Three LR44 cells lie in a row in a toy's battery pocket, and one of these contacts presses on each end of the row. Heights count from the cells' axis. The contact slides up from below into a slot 7.3 mm wide, whose roof is 5.1 mm up, and must stay there without a fastener. The slot's outer wall backs it, and the row's end lies 1.2 mm in front of the contact's back. The smaller cell face is 8.8 mm across. Cells vary, so the row may be 1.2 mm short, and both contacts together must follow that. A lead of 0.7 mm over its insulation is soldered on above the cell box, whose top is at 7 mm, through an opening 2.9 mm wide. The current is up to 141 mA. We need 400,000 a year.

One stamped strip, 0.2 mm thick, does everything here: it holds itself, springs and takes the solder. The plate is 6.8 mm wide, with a barb on each side that makes it 7.5 mm, so each barb bites 0.1 mm into the slot. Its shoulders stop at the roof.

The leaf is cut free inside the plate, so it needs no extra height. It is 2.6 mm wide and bends out from a root 4.0 mm below the axis, to touch the cell about 2.5 mm above it. Its nose bends back, so cells slide past without catching.

Each leaf follows 0.75 mm, so two cover the 1.2 mm. Over 6.5 mm of length that takes about 2.9 N and bends the root with some 1,100 MPa, which calls for hard spring steel. Nickel plating keeps the contact clean and takes solder.

The model draws the leaf free, as the tool forms it: bent 15.6° at the root, with its nose 1.95 mm from the contact's back. A full row presses the nose back to 1.2 mm. Formed to only 9°, the free nose would already stand at 1.2 mm, so it would only touch the row and press with no force.

A tab 2.4 mm wide rises to 9.6 mm, with a 1.0 mm hole for the lead.

The model, in CadQuery:

```python
"""Contact. A cell contact: barbs hold the plate in its slot, and the leaf presses on the cell.

Y is the height from the cells' axis, and Z points from the contact's back to the cells. The leaf is drawn free, as it is formed.
"""

import math
import cadquery as cq

STRIP, CONTACT_WIDTH, CONTACT_SPAN = 0.2, 6.8, (-5.4, 5.1)  # heights from the cells' axis
TAB_WIDTH, TAB_TOP, TAB_HOLE, TAB_HOLE_IN = 2.4, 9.6, 1.0, 1.3
LEAF_WIDTH, LEAF_GAP, LEAF_ROOT, LEAF_LENGTH, LEAF_TIP = 2.6, 0.5, -4.0, 6.2, 0.7
LEAF_RADIUS = 1.0
LEAF_BEND = 15.6  # free; a full row presses the nose back by 0.75
TIP_BEND = 28
BARB = 0.35
BARB_AT = -2.5


def leaf_line():
    """The contact's leaf in the flat: where its two bends begin."""
    root, tip = (math.radians(angle) * (LEAF_RADIUS + STRIP / 2) for angle in (LEAF_BEND, TIP_BEND))
    return (LEAF_ROOT, root), (LEAF_ROOT + root + LEAF_LENGTH, tip)


def contact_outlines():
    """The barbed plate with its solder tab, and the slot that frees the leaf."""
    half, (low, high), leaf = CONTACT_WIDTH / 2, CONTACT_SPAN, LEAF_WIDTH / 2
    end, start = sum(leaf_line()[1]) + LEAF_TIP, LEAF_ROOT - 0.4
    plate = [(half - 0.8, low), (half, low + 0.8), (half, BARB_AT - 0.1), (half + BARB, BARB_AT), (half + BARB, BARB_AT + 0.4), (half, BARB_AT + 1.6),
             (half, high), (TAB_WIDTH / 2, high), (TAB_WIDTH / 2, TAB_TOP - 0.5), (TAB_WIDTH / 2 - 0.5, TAB_TOP)]
    slot = [(leaf, end), (leaf, start), (leaf + LEAF_GAP, start), (leaf + LEAF_GAP, end + LEAF_GAP)]
    return [[*side, *((-x, y) for x, y in side[::-1])] for side in (plate, slot)]


plate, slot = contact_outlines()
part = (
    cq.Workplane("XY")
    .polyline(plate).close()
    .polyline(slot).close()
    .moveTo(0, TAB_TOP - TAB_HOLE_IN).circle(TAB_HOLE / 2)
    .extrude(STRIP)
)
window = cq.Workplane("XY", origin=(0, LEAF_ROOT, 0)).box(
    LEAF_WIDTH + LEAF_GAP, slot[0][1] + 0.1 - LEAF_ROOT, STRIP, centered=(True, False, False)
)

r = LEAF_RADIUS + STRIP / 2
bend = math.radians(LEAF_BEND)
root_mid, root_end = (
    (LEAF_ROOT + r * math.sin(a), STRIP / 2 + r * (1 - math.cos(a))) for a in (bend / 2, bend)
)
chord = 2 * r * math.sin(math.radians(TIP_BEND / 2))
chord_angle = math.radians(LEAF_BEND - TIP_BEND / 2)
path = (
    cq.Workplane("YZ")
    .moveTo(LEAF_ROOT, STRIP / 2)
    .threePointArc(root_mid, root_end)
    .polarLine(LEAF_LENGTH, LEAF_BEND)
    .tangentArcPoint((chord * math.cos(chord_angle), chord * math.sin(chord_angle)))  # nose
    .polarLine(LEAF_TIP, LEAF_BEND - TIP_BEND)
    .wire()
)
leaf = cq.Workplane("XZ", origin=(0, LEAF_ROOT, STRIP / 2)).rect(LEAF_WIDTH, STRIP).sweep(path)

result = part.cut(window).union(leaf)
```
